Inside a vacuum load lock, a host shaft turns a crank through this short spindle, slowly and by about 200° each way. Heights are from the handler's mounting face. The host's tang is 4 mm wide and reaches up to 4.5 mm. A single ball bearing, 12 x 24 x 6 mm, sits from 3 to 9 mm; its shields begin at 16 mm diameter and must not be touched. The crank, bored for the spindle, sits from 11.5 to 18.5 mm, and a flat cap clamps it with its face 5 mm from the axis. Someone leaning sideways on the handler pulls the crank pin with about 320 N at a height of 22 mm. The yearly need is 150.

I turn it from 303 stainless, which cuts cleanly and needs no plating in vacuum. It is 18 mm long and starts 0.5 mm above the mounting face.

A 15 mm flange, 2.5 mm thick, carries the bearing's inner ring and stays inside the 16 mm where the shields begin. Above it the shaft is 12.005 mm, a light press in the ring. The side pull bends it just above the bearing: 320 N × 13 mm over 170 mm³ is about 25 MPa, so the bearing's bore sets the diameter and not strength.

Two features are milled afterwards. A slot 4 mm wide and 4 mm deep crosses the lower end for the tang. A flat, 7 mm long and 5 mm from the axis, faces the cap, so the crank is held by shape as well as by friction.

CAD program (build123d, mm):

```python
"""Spindle, flange down; z = 0 is its lower end, 0.5 mm above the handler's mounting face."""

from math import radians, tan
from build123d import *

BEARINGS = {624: (4, 13, 5), 686: (6, 13, 5), 608: (8, 22, 7), 6901: (12, 24, 6)}
WIDTHS = {number: width for number, (_, _, width) in BEARINGS.items()}
PLATE_T = 9
CRANK_Z = 11.5
CRANK_T = 7
SPINDLE_D = BEARINGS[6901][0] + 0.005  # k5
SPINDLE_Z, SPINDLE_FLAT, TANG = 0.5, 5, (4, 4)


def outline(corners, mode=Mode.ADD):
    """Adds a polygon to the sketch, rounded at the corners that have a radius."""
    with BuildSketch() as shape:
        area = sum(a[0] * b[1] - a[1] * b[0] for a, b in zip(corners, corners[1:] + corners[:1]))
        Polygon(*[c[:2] for c in corners[::1 if area > 0 else -1]], align=None)
        for u, v, radius in (c for c in corners if len(c) == 3):
            fillet(shape.vertices().sort_by_distance((u, v))[0], radius)
    add(shape.sketch, mode=mode)


def box(u0, v0, u1, v1):
    return [(u0, v0), (u1, v0), (u1, v1), (u0, v1)]


def turned(steps, bore=0, edge=0.4):
    """Revolves steps (diameter, length) up from z = 0 and chamfers both ends; a third size is the length of a 15 degree lead-in."""
    corners, z = [(bore / 2, 0)], 0
    for d, length, *lead in steps:
        corners += [(d / 2 - run * tan(radians(15)), z) for run in lead]
        corners += [(d / 2, z + sum(lead)), (d / 2, z := z + length)]
    with BuildSketch(Plane.XZ) as section:
        outline(corners + [(bore / 2, z)])
        chamfer([section.vertices().sort_by_distance(c)[0] for c in (corners[1], corners[-1])], edge)
    revolve(section.sketch, Axis.Z)


flange, top = PLATE_T - WIDTHS[6901] - SPINDLE_Z, CRANK_Z + CRANK_T - SPINDLE_Z
with BuildPart() as spindle:
    turned([(15, flange), (SPINDLE_D, top - flange)])
    with BuildSketch(Plane.YZ):
        outline(box(-TANG[0] / 2, 0, TANG[0] / 2, TANG[1]))  # slot for the tang of the host's rotary shaft
        outline(box(SPINDLE_FLAT, top - CRANK_T, SPINDLE_D, top))
    extrude(amount=SPINDLE_D, both=True, mode=Mode.SUBTRACT)

result = spindle.part
```
